A standing operator must read a touchscreen that sits only 413 mm above the floor, in the door of a transfer cart. Design the housing that holds it behind the door. Volume is 12 a year.

Take the centre of the door's window as datum, x to the right, y up. The window is 495 × 251 mm in 2.5 mm sheet. Behind the door, a headlight begins at x = 277 and a signal unit at x = −322.

The screen's case is 320 × 232 × 9 mm in front. Its rear box is 288 × 194 mm, and its screws are on 306 × 150 mm. Beside it go three push buttons and a key switch, all for 22.5 mm holes, with contact blocks 30 × 38 mm behind. The key switch has a 48 mm collar and is 28 mm high.

The screen must stay behind the door's face. The key switch may stand out by 10 mm.

The screen is at knee height, so its seat should look upward. I make a tray whose floor leans back 9°: 14 mm behind the sheet at the bottom and 54 mm at the top. The screen's lower front edge then stays about 9 mm behind the door's face. The key switch's knob stands about 7 mm out, within the limit.

It is 1.5 mm DC01, laser cut and folded, thin enough to tack to the door without marking it much. Inside it measures 496 × 252 mm, so the window's edge hides the joint by 0.5 mm at the sides, 0.7 mm at the top and 0.3 mm at the bottom. The walls stand square to the door although the floor slopes, and their edges end in one plane against the sheet. Cut square to the floor, the side walls' ends would run 5 mm past the upper wall at the sheet and stop 3.5 mm short of the lower one, and water that runs into the tray could drip through the corners into the cabinet. So I cut these ends 9° off square, and they run along the upper and lower walls. The corner slits of about 2 mm that remain are closed with seam sealer, as is the tacked joint.

The screen sits 44 mm left of centre, in a 290 × 196 mm opening. The switches form a column at x = 172 mm. The buttons are 42 mm apart, which clears their 38 mm blocks, and the key switch sits well below them.

The model, in build123d:

```python
"""Screen recess. A sloping tray behind the control door; z = 0 is the face that the screen sits on."""

import math
from build123d import *

BUTTON_HOLE = 22.5
RECESS = (496, 252)
RECESS_DEEP = 34
RECESS_TILT = 9
RECESS_T = 1.5
SCREEN_X = -44
SCREEN_CUT = (290, 196)
SCREEN_SCREWS = (306, 150)
BUTTON_X, BUTTON_YS, KEY_SWITCH_Y = 172, (82, 40, -2), -84
CLEAR = {3: 3.4, 4: 4.5, 5: 5.5, 6: 6.6, 8: 9, 10: 11, 12: 13.5, 16: 17.5, 20: 22}


def polar(radius, angle, x=0, y=0):
    return x + radius * math.cos(math.radians(angle)), y + radius * math.sin(math.radians(angle))


def corners(size, at=(0, 0)):
    return [(at[0] + sx * size[0] / 2, at[1] + sy * size[1] / 2) for sx, sy in ((-1, -1), (1, -1), (1, 1), (-1, 1))]


def top(points, z):
    """Places on a face that looks up."""
    return [Pos(x, y, z) for x, y in points]


def revolved(points):
    """A solid of revolution about z from its half section (r, z)."""
    return Solid.revolve(Face(Wire.make_polygon([(r, 0, z) for r, z in points])), 360, Axis.Z)


def sink(places, section):
    cutter = revolved([(0, 0), *section, *([(0, section[-1][1])] if section[-1][0] else [])])
    with Locations(*places):
        add(cutter, mode=Mode.SUBTRACT)


def bore(places, d, depth):
    sink(places, [(d / 2, 0), (d / 2, -depth)])


def folded(t, radius, start, heading, *moves):
    """Section of a bent sheet along its middle line: a straight, a bend (degrees, left is +), a straight and so on."""
    at = start
    with BuildSketch() as section:
        with BuildLine():
            Line(polar(t / 2, heading + 90, *at), polar(t / 2, heading - 90, *at))
            for k, move in enumerate(moves):
                if k % 2 == 0:
                    end = polar(move, heading, *at)
                    for side in (90, -90):
                        Line(polar(t / 2, heading + side, *at), polar(t / 2, heading + side, *end))
                    at = end
                else:
                    side = math.copysign(90, move)
                    centre = polar(radius + t / 2, heading + side, *at)
                    for r in (radius, radius + t):
                        ThreePointArc(*[polar(r, heading - side + f * move, *centre) for f in (0, 0.5, 1)])
                    at, heading = polar(radius + t / 2, heading - side + move, *centre), heading + move
            Line(polar(t / 2, heading + 90, *at), polar(t / 2, heading - 90, *at))
        make_face()
    return section.sketch


t, tilt = RECESS_T, math.radians(RECESS_TILT)
flat_w, flat_h, leg = RECESS[0] - 2 * t, (RECESS[1] - 2 * t) / math.cos(tilt), 3 * RECESS_DEEP
with BuildPart() as tray:
    extrude(Plane.XZ * folded(t, t, (0, -t / 2), 0, flat_w / 2, 90, leg), flat_h, both=True)
    with BuildSketch(Plane.YZ):  # above the bend, a side wall's ends lean with the upper and lower walls; seam sealer closes the corners
        Polygon((flat_h / 2, -leg), (flat_h / 2, t), *[polar(leg, 90 + RECESS_TILT, s * flat_h / 2, t) for s in (1, -1)], (-flat_h / 2, t), (-flat_h / 2, -leg), align=None)
    extrude(amount=RECESS[0], mode=Mode.INTERSECT)
    mirror(about=Plane.YZ)
    extrude(Plane.YZ * folded(t, t, (0, -t / 2), 0, flat_h / 2, 90 + RECESS_TILT, leg), flat_w / 2, both=True)
    extrude(Plane.YZ * folded(t, t, (0, -t / 2), 180, flat_h / 2, RECESS_TILT - 90, leg), flat_w / 2, both=True)
    split(bisect_by=Plane(Rot(RECESS_TILT, 0, 0) * Pos(0, 0, RECESS_DEEP)), keep=Keep.BOTTOM)
    with BuildSketch():
        with Locations((SCREEN_X, 0)):
            RectangleRounded(*SCREEN_CUT, 2)
    extrude(amount=-t, mode=Mode.SUBTRACT)
    bore(top(corners(SCREEN_SCREWS, (SCREEN_X, 0)), 0), CLEAR[4], t)
    bore(top([(BUTTON_X, y) for y in (*BUTTON_YS, KEY_SWITCH_Y)], 0), BUTTON_HOLE, t)

result = tray.part
```
